- Closes a spare antenna hole in the deck of a bait boat until a dealer needs it.
- The hole is 10 mm across, through a level ABS wall 2.5 mm thick.
- The wall is flat for 15 mm round the hole's centre.
- It must keep out rain and splash for years, and must not snag fishing line.
- A dealer pushes it out from inside, with the deck off.
- 2,000 a year.

Nothing loads this plug, so it only has to seal, lie low and come out once. ABS moulds easily, and it expands and shrinks with the ABS deck.

The head is 18 mm across, which leaves a ring 4 mm wide round the hole for the adhesive. That must be a soft one, a neutral-cure silicone: solvent cement would weld the plug to the deck, and it could not be pushed out. The head is only 2 mm high, with its edge bevelled so that line slides over. The spigot measures 9.84 mm under the head and tapers a little, so it centres itself in the hole. It is 5 mm long and reaches 2.5 mm past the wall, where a dealer can push on it. I core it out to a wall of about 1.5 mm; a solid spigot would shrink and leave a sink mark in the visible head. A small dimple marks the centre.

The model, in build123d:

```python
"""Blanking plug."""

from build123d import *

PLUG_HOLE = 10


def outline(corners, plane=Plane.XY):
    """A polygon through corners (u, v) or (u, v, radius)."""
    with BuildSketch() as sketch:
        with BuildLine():
            Polyline([c[:2] for c in corners], close=True)
        make_face()
        for u, v, radius in (c for c in corners if len(c) > 2 and c[2]):
            fillet(sketch.vertices().sort_by_distance((u, v, 0))[0], radius)
    return plane * sketch.sketch.face()


def revolved(profile):
    """A solid of revolution about z from its outline (radius, z)."""
    with BuildPart() as part:
        revolve(outline(profile, Plane.XZ), Axis.Z)
    return part.part


r = PLUG_HOLE / 2 - 0.08

result = revolved([(0, 1.4), (0.8, 2), (8, 2), (9, 1.2), (9, 0), (r, 0), (r - 0.08, -5), (r - 1.5, -5), (r - 1.6, 0), (0, 0)])
```
